When a vacuum valve opens, the rush of gas can suck the rubber ring out of its poppet. This small piece holds the ring in from the inside and must come off when the ring is renewed.

z = 0 is the poppet's sealing face. The recess in it is 24.6 mm across, with a flat floor at z = 1.15. On the axis, an M3 thread goes up from that floor, 5 mm deep in a hole drilled 5.8 mm. The ring measures 21.5 × 1.5 mm and lies against the recess's outer wall.

The seat's flat face meets z = 0 outside 20 mm diameter, so nothing may stand below it there. Inside that is the open 20 mm gas bore. Expect oil vapour and backing vacuum. 200 a year.

The ring has to be trapped without being pinched. The edge is therefore a cone, 21.9 mm across at the sealing face and 19.1 mm at the recess floor. With the straight outer wall it makes half a dovetail: the mouth is 1.35 mm wide, narrower than the 1.5 mm cord, and there is more room behind. A 0.2 mm straight lip avoids a knife edge against the rubber.

It is turned from stainless bar, which stands oil vapour, and a 3.2 mm hole takes one M3 screw for easy renewal.

The disc is only 1.15 mm thick, so a boss, 12 mm across and 2.4 mm high, stiffens it under the screw. The boss hangs in the gas bore, clear of the seat. With a 0.5 mm spring washer, an M3 × 8 screw then enters the thread by about 4 mm and doesn't bottom.

CAD program (build123d, mm):

```python
"""Seal keeper. Its cone makes the poppet's recess a half dovetail, so that the O-ring isn't sucked out as the valve opens."""

from build123d import *

WASHER = {3: (3.2, 7, 0.5), 4: (4.3, 9, 0.8), 6: (6.4, 12, 1.6), 8: (8.4, 16, 1.6), 10: (10.5, 20, 2)}
KEEPER_LIP = 21.9
KEEPER_ROOT = 19.1
KEEPER_T = 1.15
KEEPER_BOSS = 12
KEEPER_H = 2.4


def half_section(*corners):
    """The sketch of a turned piece, from corners (diameter, z) or (diameter, z, chamfer)."""
    with BuildSketch(Plane.XZ) as sketch:
        with BuildLine():
            Polyline([(d / 2, z) for d, z, *_ in corners], close=True)
        make_face()
        for d, z, size in (corner for corner in corners if len(corner) == 3):
            chamfer(sketch.vertices().sort_by_distance((d / 2, z, 0))[0], size)
    return sketch.sketch


hole = WASHER[3][0]
with BuildPart() as part:
    revolve(half_section((hole, -KEEPER_H), (KEEPER_BOSS, -KEEPER_H, 0.2), (KEEPER_BOSS, 0), (KEEPER_LIP, 0), (KEEPER_LIP, 0.2),
                         (KEEPER_ROOT, KEEPER_T), (hole, KEEPER_T)))

result = part.part
```
